A stack of this sheet, 25.2 mm long with its end sheets, forms one of the twelve teeth of a servo motor's stator and leads the magnets' flux through a coil. From the motor's axis, the core reaches from a 35.4 mm bore to 57 mm outside, and each tooth meets its equal neighbours at 15° on either side; the coil is wound on the single tooth, up to 13 turns of 0.475 mm deep along the radius, with 0.19 mm film on all sides, and one tooth takes a 1 mm earth pin along its back. The gap's field averages about 0.8 T over a tooth, at 250 Hz rated and 375 Hz at most, the stack must hold together while it is wound, and about 46 million sheets are needed a year.

Eddy loss grows with the square of thickness, so at 250 Hz I take 0.35 mm electrical steel, which has half the eddy loss of 0.5 mm. It is stamped.

A tooth collects flux over 9.3 mm of bore. With a 4.8 mm shank that gives 9.3 × 0.8 / 4.8 = 1.55 T. Half of it goes each way through the yoke, which is thinnest at the joint, 2.3 mm, and sees 1.6 T.

The slot is 6.6 mm deep: 13 × 0.475 mm of wire and two films take 6.56 mm. Its mouth is 1.8 mm, as no wire has to pass it.

On one side a round tongue of 0.5 mm radius enters a socket in the next tooth, 0.03 mm larger, and keys the ring together. Two pegs, 1.2 mm across and 0.2 mm high, press into pits in the next sheet and hold the stack. The 1 mm groove in the back takes the earth pin and gives the winder a grip.

CAD program (CadQuery, mm):

```python
"""Tooth lamination."""

import math
import cadquery as cq

FRAME = 60
TEETH = 12
SHEET_T = 0.35
CORE_D, BORE_D = 57, 35.4  # the front bearing passes through the bore
YOKE_AT, TIP_AT, TOOTH_W, SLOT_MOUTH, ROOT_R = 25.3, 18.7, 4.8, 1.8, 0.35
TONGUE_AT, TONGUE_R, TONGUE_PLAY = 27.2, 0.5, 0.03  # keys a tooth to its neighbour
DIMPLES, DIMPLE, DIMPLE_GRIP = ((20, 0), (26, 0)), (1.2, 0.2), 0.01  # half-sheared pegs, across and high, lock each sheet to the next
PIN_D = 1
EARTH_Y = 27.9


def slope(angle):
    return math.tan(math.radians(angle))


def polar(radius, angle):
    return radius * math.cos(math.radians(angle)), radius * math.sin(math.radians(angle))


HALF_PITCH = 180 / TEETH


def tooth_outline(thick):
    """A tooth with its share of the yoke."""
    apex = SLOT_MOUTH / 2 / math.sin(math.radians(HALF_PITCH))
    side = [
        (TIP_AT, (TIP_AT - apex) * slope(HALF_PITCH)),
        (TIP_AT, TOOTH_W / 2),
        (YOKE_AT, TOOTH_W / 2),
        (YOKE_AT, YOKE_AT * slope(HALF_PITCH)),
        (FRAME, FRAME * slope(HALF_PITCH)),
    ]
    ring = cq.Workplane("XY").circle(CORE_D / 2).circle(BORE_D / 2).extrude(thick)
    tongue = cq.Workplane("XY").moveTo(*polar(TONGUE_AT, HALF_PITCH)).circle(TONGUE_R).extrude(thick)
    groove = cq.Workplane("XY").moveTo(*polar(TONGUE_AT, -HALF_PITCH)).circle(TONGUE_R + TONGUE_PLAY).extrude(thick)
    # groove by which the winder holds it, and for the earth pin
    earth = cq.Workplane("XY").center(EARTH_Y + 1, 0).slot2D(2 + PIN_D, PIN_D).extrude(thick)
    return (
        cq.Workplane("XY")
        .polyline([(apex, 0)] + side + [(x, -y) for x, y in reversed(side)])
        .close()
        .extrude(thick)
        .intersect(ring)
        .edges("|Z")
        .filter(lambda e: abs(abs(e.Center().y) - TOOTH_W / 2) < 1e-3)
        .fillet(ROOT_R)
        .union(tongue)
        .cut(groove)
        .cut(earth)
    )


d, high = DIMPLE
dimples = cq.Workplane("XY").pushPoints(DIMPLES).circle(d / 2).extrude(high)
pegs = cq.Workplane("XY").workplane(offset=SHEET_T).pushPoints(DIMPLES).circle((d + DIMPLE_GRIP) / 2).extrude(high)

result = tooth_outline(SHEET_T).cut(dimples).union(pegs)
```
